This shaft takes a robot's track drive from its gear to the track drum and on to a flipper's pulley. Distances run outward from the robot's middle plane.

- Gear, 12 mm bore: 7 to 25.5 mm.
- Ball bearings 15 × 28 × 7: 28 to 35 and 129 to 136 mm. The outer one must slide on at assembly.
- Lip seals for 17 mm: 36 to 43 and 121 to 128 mm.
- Two drum hubs, 17 mm bore: 48 to 66 and 98 to 116 mm. The drum's tube keeps them apart; they need a stop at 48 and at 116 mm.
- The flipper's tube swings on it in 15 mm bushes, 142.6 to 157.6 and 188 to 203 mm, with a 15 mm seal to 207 mm.
- Pulley hub, 12 mm bore: 214.5 to 234 mm, held by an M5 end screw.
- Peak torque 24 N·m, 230 rpm. Water and grit at the outer end.
- Twenty a year.

Seals and bushes run straight on this shaft, and its outer end gets wet. That asks for 420 stainless, turned, hardened and ground between centres.

The diameters step from 12 to 15 to 17 mm and back to 15 and 12, so each part slides on from its own end. The inner bearing's seat is 15.01 mm, for a press fit. From 128.8 mm outward the shaft is 14.98 mm, so the outer bearing and the bushes slide on; retaining compound holds that bearing.

Four keyways serve the gear, both drum hubs and the pulley. Circlip grooves hold the gear and the drum hubs. An M5 thread, 11 mm deep, takes the end screw. The shaft stops 0.5 mm short of the pulley hub's face, so the screw clamps the hub.

The 12 mm gear seat is the weakest driven part. With 9.5 mm left beside the keyway, 24 N·m gives 143 MPa.

The part in CadQuery (millimetres):

```python
"""Rear shaft."""

import math
import cadquery as cq

FRONT = -1
REAR = 1
THREAD_PITCH = {3: 0.5, 4: 0.7, 5: 0.8}
FIT = 0.02  # what comes off a shaft or spigot for a slip fit
GRIP = 0.03  # what a reamed hole is under the pin or cup that is pressed into it
SEAT_OVER = 0.01
LEAD = 0.5  # lead-in chamfer
MAIN_BELT_AT = 16
SPINE_T = 8
SIDE_AT = 160
YOKE_T = 5
CASE_H = 24
CASE_AT = SIDE_AT - CASE_H
TRACK_CASE_AT = SPINE_T / 2 + CASE_H
TRACK_GEAR_Z = 13
TRACK_GEAR_W = 8
TRACK_HUB_Z = 2.5
KEY = {12: (4, 2.5, 1.8), 17: (5, 3, 2.3)}  # DIN 6885: width, depth in shaft, depth in hub
KEY_L = 16
CIRCLIP = {12: (11.5, 1, 1.3), 17: (16.2, 1, 1.3)}  # DIN 471: groove, thickness, slot; the slot is 0.2 wider, under the hub
SHAFT_D, JOURNAL_D, END_D, END_FLOAT = 17, 15, 12, 0.2
SHAFT_BEARING = (15, 28, 7)
INNER_HOUSING_AT = {FRONT: SPINE_T / 2, REAR: TRACK_CASE_AT}
DRUM_GAP = 2
DRUM_AT = {FRONT: MAIN_BELT_AT - 0.3, REAR: TRACK_CASE_AT + DRUM_GAP}
DRUM_END = {FRONT: CASE_AT - YOKE_T - DRUM_GAP, REAR: CASE_AT - DRUM_GAP}
DRUM_WEB_Z = 18
DRUM_HUB_L = 18
OFFSET = {FRONT: 0, REAR: 29}  # the rear flippers fold past the front ones
ARM_FACE_AT = 185  # toward the wheels
WHEEL_AT = ARM_FACE_AT + 1
FLANGE_T = 2.5
ROOT_DOME_Z = 19
HUB_FLANGE_T = 3


def tapped(body, size, depth):
    """A blind thread, with its core hole three pitches deeper."""
    pitch = THREAD_PITCH[size]
    return (
        body.faces(">Z").workplane(origin=(0, 0, 0)).hole(size, depth)
        .faces(">Z").workplane(origin=(0, 0, 0)).hole(size - pitch, depth + 3 * pitch)
    )


def broken(points):
    """A line of (r, z) corners; a third number is the corner's chamfer."""
    out = []
    for k, p in enumerate(points):
        if len(p) == 2:
            out.append(p)
            continue
        for q in (points[k - 1], points[(k + 1) % len(points)]):
            f = p[2] / math.hypot(q[0] - p[0], q[1] - p[1])
            out.append((p[0] + f * (q[0] - p[0]), p[1] + f * (q[1] - p[1])))
    return out


def shaft_keyway(d, z):
    """The space of a DIN 6885 key, from its keyway's floor toward +x."""
    width, depth, _ = KEY[d]
    return (
        cq.Workplane("YZ", origin=(d / 2 - depth, 0, z))
        .slot2D(KEY_L, width - GRIP, 90)  # P9
        .extrude(d)
    )


HUB_AT = WHEEL_AT + FLANGE_T - HUB_FLANGE_T
HUB_L = ROOT_DOME_Z - FLANGE_T + HUB_FLANGE_T
END_THREAD = 11


def shaft_section(end):
    """Only the inner bearing's seat is tight. The outer bearing, shut in its gear case, slides on and is held by retaining compound."""
    seat, journal, running, stub = (SHAFT_D - FIT) / 2, (JOURNAL_D + SEAT_OVER) / 2, (JOURNAL_D - FIT) / 2, (END_D - FIT) / 2
    inner, outer = INNER_HOUSING_AT[end] + SHAFT_BEARING[2], CASE_AT - SHAFT_BEARING[2] - END_FLOAT
    hub = HUB_AT + OFFSET[end]
    if end == FRONT:
        start = [(0, SPINE_T / 2 - 1), (journal, SPINE_T / 2 - 1, LEAD)]
    else:
        start = [(0, SPINE_T / 2 + 0.5), (stub, SPINE_T / 2 + 0.5, 0.3), (stub, TRACK_CASE_AT - TRACK_HUB_Z), (journal, TRACK_CASE_AT - TRACK_HUB_Z, LEAD)]
    return [*start, (journal, inner), (seat, inner, 0.3), (seat, outer, 0.3), (running, outer),
            (running, hub, LEAD), (stub, hub), (stub, hub + HUB_L - 0.5, LEAD), (0, hub + HUB_L - 0.5)]


def shaft_keys(end):
    """Diameter and middle of each key."""
    reach = DRUM_WEB_Z + DRUM_HUB_L / 2
    keys = [(SHAFT_D, DRUM_AT[end] + reach), (SHAFT_D, DRUM_END[end] - reach), (END_D, HUB_AT + OFFSET[end] + (HUB_L - 0.5) / 2)]
    return keys + [(END_D, TRACK_CASE_AT - (TRACK_HUB_Z + TRACK_GEAR_Z + TRACK_GEAR_W) / 2)] * (end == REAR)


def shaft_clips(end):
    """Diameter, the face that each circlip bears on, and the side on which it lies."""
    clips = [(SHAFT_D, DRUM_AT[end] + DRUM_WEB_Z, -1), (SHAFT_D, DRUM_END[end] - DRUM_WEB_Z, 1)]
    return clips + [(END_D, TRACK_CASE_AT - TRACK_GEAR_Z - TRACK_GEAR_W, -1)] * (end == REAR)


def clip_groove(d, face, way):
    """Bottom diameter and lower flank of a circlip's groove; it reaches under the hub."""
    groove, thickness, slot = CIRCLIP[d]
    return groove, face - thickness if way < 0 else face + thickness - slot, slot


end = REAR

shaft = (
    cq.Workplane("XZ")
    .polyline(broken(shaft_section(end)))
    .close()
    .revolve(360, (0, 0, 0), (0, 1, 0))
)
for clip in shaft_clips(end):
    groove, z, slot = clip_groove(*clip)
    ring = (
        cq.Workplane("XY", origin=(0, 0, z))
        .circle((SHAFT_D + 1) / 2)
        .circle(groove / 2)
        .extrude(slot)
    )
    shaft = shaft.cut(ring)
for d, z in shaft_keys(end):
    shaft = shaft.cut(shaft_keyway(d, z))

result = tapped(shaft, 5, END_THREAD)
```
